Between the two long sides of a mobile robot's deck runs a cross member, which is also where one of two people grips the robot to lift it: 360 N upward at its middle. The deck's side rails are 40 mm square with 10 mm slots, and their facing sides are 450 mm apart. A second rail lies directly against the outside of each, so nothing can be screwed in from there. Two more 40 mm rails end square against this member's front face, with axes 20 mm in from each side rail and an M8 thread in each end. All lie on one level, and the rear face is open to tools. The surroundings are indoor, with disinfectant mist. The workshop builds ten a year.

The side rails settle how this piece is held. With another rail outside each of them, no screw can come in along the axis, so I leave the ends untapped. Brackets in the two rear corners, with slot nuts, carry 180 N each.

The two front rails can be reached, from behind. Their screws sit with their heads in this rail's front slot, and a key passes through 9 mm holes at 20 and 430 mm. The brackets then cover those holes, so they go on afterwards.

It is sawn from 40 x 40 slotted profile to 450 mm. Lifting gives 360 × 0.45 / 4 = 41 N m. Counting only the profile's four hollow corners, about 2,700 mm³, that is 15 MPa, far below what 6063-T6 bears.

The part in CadQuery (millimetres):

```python
"""Middle rail. X runs along it from the middle of one end; Z points to its rear face, not up."""

import cadquery as cq

PROFILE, PROFILE_WALL, PROFILE_R = 40, 1.8, 3
SLOT, SLOT_LEAD, LIP, LIP_END, CHAMBER, CORE, CORE_BORE, WEB_STEP = 10, 0.8, 4, 8, 20, 13, 6.8, 1.3
HALF = PROFILE / 2
KEY_HOLE = 9
RAIL_X = 245
INNER_X = RAIL_X - PROFILE

SLOT_SIDE = [(SLOT / 2 + SLOT_LEAD, HALF), (SLOT / 2, HALF - SLOT_LEAD), (SLOT / 2, HALF - LIP), (LIP_END, HALF - LIP), (LIP_END, HALF - PROFILE_WALL),
             (CHAMBER / 2, HALF - PROFILE_WALL), (CHAMBER / 2, CHAMBER / 2 + WEB_STEP), (CORE / 2 - WEB_STEP, CORE / 2)]
VOID_IN, VOID_OUT = CHAMBER / 2 + PROFILE_WALL, HALF - PROFILE_WALL

length, keys = 2 * INNER_X + PROFILE, [HALF, HALF + 2 * INNER_X]

bar = (
    cq.Workplane("YZ")
    .rect(PROFILE, PROFILE)
    .extrude(length)
    .edges("|X")
    .fillet(PROFILE_R)
)

slot = (
    cq.Workplane("YZ")
    .polyline([(-u, v) for u, v in SLOT_SIDE] + SLOT_SIDE[::-1])
    .close()
    .extrude(length)
)
void = (
    cq.Workplane("YZ")
    .center((VOID_IN + VOID_OUT) / 2, (VOID_IN + VOID_OUT) / 2)
    .rect(VOID_OUT - VOID_IN, VOID_OUT - VOID_IN)
    .extrude(length)
    .edges(">Y and >Z")
    .fillet(PROFILE_R - PROFILE_WALL)
)
for angle in (0, 90, 180, 270):
    bar = bar.cut(slot.rotate((0, 0, 0), (1, 0, 0), angle))
    bar = bar.cut(void.rotate((0, 0, 0), (1, 0, 0), angle))

bar = bar.cut(cq.Workplane("YZ").circle(CORE_BORE / 2).extrude(length))

key_holes = (
    cq.Workplane("XY")
    .pushPoints([(x, 0) for x in keys])
    .circle(KEY_HOLE / 2)
    .extrude(HALF, both=True)
)

result = bar.cut(key_holes)
```
